- Task: carry a needle's rinse pot in front of an instrument's tower.
- Datum: x from the needle's axis, distances out from the tower's face, heights from the bed plate.
- The tower has M4 nuts at height 96, x = −23 and x = 27.
- The pot hangs in a plate 3 thick, whose underside lies at height 111. Two M4 screws hold the plate, 14 out, at x = −20 and x = 22.
- The pot's axis is 29 out. Its head is 31 across and reaches 1.5 below the plate.
- When set up, the pot is shifted to centre it under the needle, by up to about 0.5 mm.
- The needle's packing presses the pot down with up to 66 N, at every rinse.
- Solvents and water splash here daily.
- 200 a year.

The bracket must hold 66 N at 29 mm from the wall without rusting. An angle of 2.28 mm stainless 304 does it, laser-cut, bent once and tumbled.

It is 64 wide. The upright hangs down the tower's face from height 111 to 88, past its two screws. The shelf comes only 20 out, just far enough to bear the plate and its screws; the plate itself carries the pot the rest of the way.

The pot's head would foul the shelf, so its front edge has a round bite of 34 mm. That leaves 1.5 mm round the head, more than the centring needs. All screw holes are 4.5.

The highest stress is across the wall screws, where 55 mm of width is left: 66 × 28 N mm over 47.6 mm³ is 39 MPa. That is low for 304, so the pot stays where it was set.

The part in build123d (millimetres):

```python
"""Pot bracket. The needle's axis is at x = 382 and the tower's face at y = 292, with out toward -y; z is the height from the bed plate."""

from build123d import *

SHIM = 0.76
THIN = 1.21
MEDIUM = 1.52
THICK = 2.28
PLATE = 3.04
BEND_R = {SHIM: 1, THIN: 1.5, MEDIUM: 2, THICK: 2.5}
CLEAR = {3: 3.4, 4: 4.5, 5: 5.5, 6: 6.6, 10: 10.5}
NEEDLE_X = 382
POT_Y = 263
TOWER_Y = 292
POT_PLATE_Z = 114
POT_SHELF = POT_PLATE_Z - PLATE
POT_HEAD = 31
POT_BRACKET_X, POT_BRACKET_Z, POT_BRACKET_OUT = (352, 416), 88, 20
POT_WALL_SCREWS = [(359, 96), (409, 96)]
POT_PLATE_SCREWS = [(362, 278), (404, 278)]
WAY = {"x": (1, 0, 0), "y": (0, 1, 0), "z": (0, 0, 1), "-x": (-1, 0, 0), "-y": (0, -1, 0), "-z": (0, 0, -1)}
CUT = Mode.SUBTRACT


def prism(sketch, axis, start, end, mode=Mode.ADD):
    """Extrudes a sketch along an axis; the sketch's x and y are the two other axes, in their order."""
    plane = {"x": Plane.YZ.offset(start), "y": Plane.XZ.offset(-start), "z": Plane.XY.offset(start)}[axis]
    extrude(plane * sketch, amount=end - start, dir=WAY[axis], mode=mode)


def outline(*corners):
    """A polygon; a corner with a third number is rounded to that radius."""
    with BuildSketch() as shape:
        Polygon(*[c[:2] for c in corners], align=None)
        for u, v, r in (c for c in corners if len(c) == 3 and c[2]):
            fillet(shape.vertices().sort_by_distance((u, v, 0))[0], r)
    return shape.sketch


def rounds(spots, d):
    with BuildSketch() as shape:
        with Locations(*spots):
            Circle(d / 2)
    return shape.sketch


def pierce(axis, start, end, spots, d):
    prism(rounds(spots, d), axis, start, end, CUT)


def strip(t, *points):
    """The section of a sheet with square bends: points run along one skin, and the metal lies to their left."""
    ways = [(Vector(b) - Vector(a)).normalized() for a, b in zip(points, points[1:])]
    near, far = [], []
    for point, before, after in zip(points, [None, *ways], [*ways, None]):
        inward = sum((Vector(-w.Y, w.X) for w in (before, after) if w is not None), Vector()) * t
        radii = (0, 0) if before is None or after is None else (BEND_R[t] + t, BEND_R[t])[::round(before.cross(after).Z)]
        near.append((*point, radii[0]))
        far.append((point[0] + inward.X, point[1] + inward.Y, radii[1]))
    return outline(*near, *far[::-1])


with BuildPart() as part:
    prism(strip(THICK, (TOWER_Y, POT_BRACKET_Z), (TOWER_Y, POT_SHELF), (TOWER_Y - POT_BRACKET_OUT, POT_SHELF)), "x", *POT_BRACKET_X)
    pierce("z", POT_SHELF - THICK, POT_SHELF, [(NEEDLE_X, POT_Y)], POT_HEAD + 3)
    pierce("z", POT_SHELF - THICK, POT_SHELF, POT_PLATE_SCREWS, CLEAR[4])
    pierce("y", TOWER_Y - THICK, TOWER_Y, POT_WALL_SCREWS, CLEAR[4])

result = part.part
```
